The last wire guide of a spring coiler needs a stand on the front wall that holds it in line with the feed rolls. Measured from the wall's face, the wire's axis and the upright line through the wall's M12 threads, 50 mm above and below that axis, the guide is 32 mm high, lies 62 to 88 mm out, and has a notch 30.1 mm wide and 2 mm deep in its top and bottom, 14 mm to the right, where M8 screws 24 mm above and below pull a plate onto its front. Bearing caps of 136 mm diameter stand 87.5 mm left and 76 mm up and down, a mandrel block starts 59.5 mm right, and from 55 mm out a pitch finger's edge runs through (−7.5, 68), (38.5, 37) and (61.5, 14), or mirrored below; a jam pushes the guide right with 15 kN, and 40 stands are needed a year.

A jam decides the shape: 15 kN acts on the guide 75 mm from the wall and tips the stand to the right with 1125 N m. Its foot therefore reaches 57.5 mm that way, 2 mm short of the mandrel block, and the two M12 screws share 1125/0.0575 = 19.6 kN.

The stand is milled from a C45 block and blackened; lugs, seat and outline are cut from the front. Two lugs, 30 mm wide, stand in the guide's notches and take the push directly. They end 1 mm behind the guide's front, so the plate presses on the guide and not on them.

The left edge is hollowed to a radius of 70 mm, 2 mm clear of the bearing caps. Where the pitch finger passes above or below, the front is stepped back to 54 mm from the wall, 1 mm behind it. The M12 heads sit in counterbores, 40 mm from the wall.

The model, in CadQuery:

```python
"""Exit post."""

import cadquery as cq


def grid(us, vs):
    return [(u, v) for u in us for v in vs]


def both(size, about=0):
    return (about - size, about + size)


PITCH = {4: 0.7, 5: 0.8, 6: 1, 8: 1.25, 10: 1.5, 12: 1.75, 16: 2, 20: 2.5, 24: 3}
CORE = {4: 3.3, 5: 4.2, 6: 5, 8: 6.8, 10: 8.5, 12: 10.2, 16: 14, 20: 17.5, 24: 21}
CLEAR = {4: 4.5, 5: 5.5, 6: 6.6, 8: 9, 10: 11, 12: 13.5, 16: 17.5, 20: 22}
SINK = {4: 8, 5: 10, 6: 11, 8: 15, 10: 18, 12: 20, 16: 26, 20: 33}
WIRE_OUT = 75
MODULE = 4
ROLL_TEETH = 38
ROLL_PITCH = 175
ROLL_Y = MODULE * ROLL_TEETH / 2
CAP_D = 136
GUIDE_H = 16
GUIDE_W = 26
POST_W, POST_H, EXIT_POST_REACH = 46, 126, 57.5
POST_SCREWS, POST_SEAT = grid([0], both(50)), 40
EXIT_CLAMP_X, LUG_W, LUG_NOTCH = 14, 30, 2  # the posts' lugs stand in notches of the guides
GUIDE_SCREWS, GUIDE_CLAMP = grid([EXIT_CLAMP_X], both(24)), (42, 66, 10)
PITCH_HEAD = (-27, 38, 27, 55)

GUIDE_BACK, GUIDE_FRONT = both(GUIDE_W / 2, WIRE_OUT)

post = (
    cq.Workplane("XY")
    .box(POST_W / 2 + EXIT_POST_REACH, POST_H, GUIDE_BACK, centered=(False, True, False))
    .translate((-POST_W / 2, 0, 0))
    .faces(">Z")
    .workplane(origin=(0, 0, 0))
    .pushPoints(grid([-ROLL_PITCH / 2], both(ROLL_Y)))
    .circle((CAP_D + 4) / 2)
    .cutThruAll()
    .pushPoints(POST_SCREWS)
    .cboreHole(CLEAR[12], SINK[12], GUIDE_BACK - POST_SEAT)
)

lug_in, lug_out = GUIDE_H - LUG_NOTCH, GUIDE_CLAMP[1] / 2
lugs = (
    cq.Workplane("XY", origin=(0, 0, GUIDE_BACK))
    .pushPoints(grid([EXIT_CLAMP_X], both((lug_in + lug_out) / 2)))
    .rect(LUG_W, lug_out - lug_in)
    .extrude(GUIDE_FRONT - 1 - GUIDE_BACK)
    .edges("|Z")
    .chamfer(1)
)

# Blind threads, drilled three pitches deeper.
post = (
    post.union(lugs)
    .faces(">Z")
    .workplane(origin=(0, 0, 0))
    .pushPoints(GUIDE_SCREWS)
    .hole(CORE[8], 16 + 3 * PITCH[8])
    .pushPoints(GUIDE_SCREWS)
    .hole(8, 16)
)

x, y = EXIT_CLAMP_X + GUIDE_CLAMP[0] / 2, GUIDE_CLAMP[1] / 2
room_r = 10.5
room = (  # for the pitch finger above the wire; mirrored for its place below
    cq.Workplane("XY", origin=(0, 0, PITCH_HEAD[3] - 1))
    .moveTo(-POST_W, y)
    .lineTo(x, y)
    .lineTo(x, GUIDE_H + room_r)
    .tangentArcPoint((x + room_r, GUIDE_H), relative=False)
    .lineTo(POST_H, GUIDE_H)
    .lineTo(POST_H, POST_H)
    .lineTo(-POST_W, POST_H)
    .close()
    .extrude(GUIDE_BACK - (PITCH_HEAD[3] - 1))
)

result = post.cut(room).cut(room.mirror("XZ"))
```
